At least 14 litres of clean water must fit low in a cleaning robot, among its lifts. Datum: centre line (x left), mid-body (y rearward), floor; mm.

Limits:
- Chassis top z 157, with an opening x ±128, y −44 to 86; stay 25 off the floor.
- Shelf z 304; covers x ±201, y 214; from y 126 to 143 they narrow to x ±182.
- Battery bay: x over 18, y under −54.
- Frame feet: |x| over 146, y −110 to −54 and 146 to 190.
- Lifts, 28 across: (0, −170), (0, 155), (0, 200); feet to x ±29.
- Guides, 24 across: (±128, 155), (±128, 200).
- Hoses, 33 across: (−140, −135), (−52, −169); 26 across: (38, 205) at the shelf, leaning to (16, 256) at the chassis.

Connections:
- Pads at (±172, 45), 3 high.
- Top grommets: 36 at (−92, −84), 16 at (−50, 20).
- Side bosses, 20 across, z 49: outlet left, y 44; drain right, y −3.

Allow 160 N for the water; detergent joins it only at the pump. 2,000 a year.

The free space is a shallow layer full of posts, with a hole in its floor. Only a hollow piece of odd shape fills it. Rotomoulding makes that in one closed part without a weld, and its tool is cheap enough for 2,000 a year. HDPE suits the process, and the side bosses can be welded to it. The wall is 3 mm.

The main body runs from z 160, on the pads, to z 298. Its plan reaches x ±197 and sends fingers forward and back between lifts, guides and hoses. Through the chassis opening a sump drops to z 29, with at least 5 mm of room all round, since rotomoulded sizes vary. It adds about 3.3 litres and brings the total to 15.6 with the filler pipe. The pipe ends 7 under the roof, so about 0.6 litres of that stays air; 15.0 go in, still over the 14 asked.

The sump also lets outlet and drain sit near the lowest point, so little water stays behind. The mould parts at z 230, with 1° of draft both ways and rounded edges. Where the sump leaves the floor, at z 160, the wall would come out thin over a sharp edge and crack first, so that edge has a radius of 5 outside, and 8 inside to keep the wall even; it still clears the chassis by 3. The radius needs flat floor to run out on. With the sump's front at y −39, 5 behind the opening's edge, the tank's own rounded front edge would leave it none, so the sump starts at y −33, which costs about 0.2 litres. The four openings are bored afterwards.

CAD program (build123d, mm):

```python
"""Clean tank."""

import math
from build123d import *

DRAFT = 1
CLEAN_TANK = [(197, -48, 22), (197, 139, 22), (114, 139, 12), (114, 210, 16), (64, 210, 16), (64, 178, 11), (35, 178, 11), (35, 137, 11), (-36, 137, 12), (-36, 210, 16), (-114, 210, 16),
              (-114, 139, 12), (-197, 139, 22), (-197, -48, 22), (-140, -48, 12), (-140, -112, 11), (-118, -112, 10), (-118, -148, 16), (12, -148, 16), (12, -48, 12)]
CLEAN_Z, TANK_WALL = (160, 230, 298), 3  # floor, parting, top; 15.6 litres with its neck
SUMP, SUMP_EDGE = (123, -33, 81), 5  # half width, front y, rear y; outer radius where it leaves the floor
SUMP_Z = 29
FILLER_AT = (-92, -84)
LEVEL_AT = (-50, 20)
TANK_HOLES = [(36, FILLER_AT), (16, LEVEL_AT)]
SUMP_PORTS, SUMP_PORT_Z, SUMP_BOSS = [(1, 44), (-1, -3)], 49, (20, 16, 3)  # side and y of outlet and drain; their bosses: hole, thread, flange


def outline(corners, inset=0.0):
    """A polygon (x, y, radius) that runs anticlockwise, with its corners rounded, moved inward by inset."""
    spots = [Vector(c[0], c[1]) for c in corners]
    turns = []
    for k, here in enumerate(spots):
        come, go = (here - spots[k - 1]).normalized(), (spots[(k + 1) % len(spots)] - here).normalized()
        angle = math.atan2(come.cross(go).Z, come.dot(go))
        inward = Vector(-come.Y - go.Y, come.X + go.X).normalized()
        tip = here + inward * (inset / math.cos(angle / 2))
        radius = max(corners[k][2] - math.copysign(1, angle) * inset, 0.4) if len(corners[k]) > 2 and corners[k][2] else 0
        run, sag = radius * abs(math.tan(angle / 2)), radius * (1 / math.cos(angle / 2) - 1)
        turns.append((tip - come * run, tip + inward * math.copysign(sag, angle), tip + go * run))
    edges = []
    for (start, middle, end), following in zip(turns, turns[1:] + turns[:1]):
        if (end - start).length > 1e-6:
            edges.append(Edge.make_three_point_arc(start, middle, end))
        if (following[0] - end).length > 1e-6:
            edges.append(Edge.make_line(end, following[0]))
    return Wire(edges)


def span(x0, x1, y0, y1, radius=0):
    return [(x0, y0, radius), (x1, y0, radius), (x1, y1, radius), (x0, y1, radius)]


def drafted(corners, z0, z1, draft=DRAFT, inset=0.0, on=Plane.XY, at=None):
    """A prism from z0 to z1 over a plane. It has the polygon's size at height at (z0 if left out) and narrows toward z1."""
    slope, at = math.tan(math.radians(draft)) * math.copysign(1, z1 - z0), z0 if at is None else at
    if not draft:
        return Solid.extrude(Face(on.offset(z0).location * outline(corners, inset)), on.z_dir * (z1 - z0))
    return Solid.make_loft([on.offset(z).location * outline(corners, inset + (z - at) * slope) for z in (z0, z1)], ruled=True)


def rod(d, z0, z1, at=(0, 0), on=Plane.XY, draft=0.0):
    """A cylinder from z0 to z1 over a plane; with draft it narrows toward z1."""
    foot = Plane(on.from_local_coords((*at, z0)), on.x_dir, on.z_dir * math.copysign(1, z1 - z0))
    if draft:
        return Solid.make_cone(d / 2, d / 2 - abs(z1 - z0) * math.tan(math.radians(draft)), abs(z1 - z0), foot)
    return Solid.make_cylinder(d / 2, abs(z1 - z0), foot)


def polar(radius, degrees, about=(0, 0)):
    return about[0] + radius * math.cos(math.radians(degrees)), about[1] + radius * math.sin(math.radians(degrees))


CUT = Mode.SUBTRACT


def clean_tank_body(inset=0.0):
    (low, parting, top), sump = CLEAN_Z, span(-SUMP[0], SUMP[0], *SUMP[1:], 17)  # these corners leave the drain's boss a flat wall
    with BuildPart() as body:
        for end, which in ((top - inset, -1), (low + inset, 0)):
            with BuildPart():
                add(drafted(CLEAN_TANK, parting, end, 1, inset))
                fillet(edges().group_by(Axis.Z)[which], 8 - inset)
        with BuildPart():
            add(drafted(sump, low + 12, SUMP_Z + inset, DRAFT, inset, at=low))
            fillet(edges().group_by(Axis.Z)[0], 8 - inset)
        edge = body.faces().filter_by(Axis.Z).sort_by(Axis.Z)[1].inner_wires()[0]  # where the sump leaves the floor
        fillet(edge.edges(), SUMP_EDGE + inset)  # the wall runs evenly over it
    return body.part


def sump_ports():
    """The places of outlet and drain, with z out of the sump's side walls and x to the rear."""
    x, way = SUMP[0] - (CLEAN_Z[0] - SUMP_PORT_Z) * math.tan(math.radians(DRAFT)), polar(1, -DRAFT)
    return [Plane((s * x, y, SUMP_PORT_Z), (0, 1, 0), (s * way[0], 0, way[1])) for s, y in SUMP_PORTS]


with BuildPart() as tank:
    add(clean_tank_body())
    add(clean_tank_body(TANK_WALL), mode=CUT)
    add([rod(d, CLEAN_Z[2] - 5, CLEAN_Z[2], at) for d, at in TANK_HOLES], mode=CUT)
    add([rod(SUMP_BOSS[0], -5, 1, on=port) for port in sump_ports()], mode=CUT)

result = tank.part
```
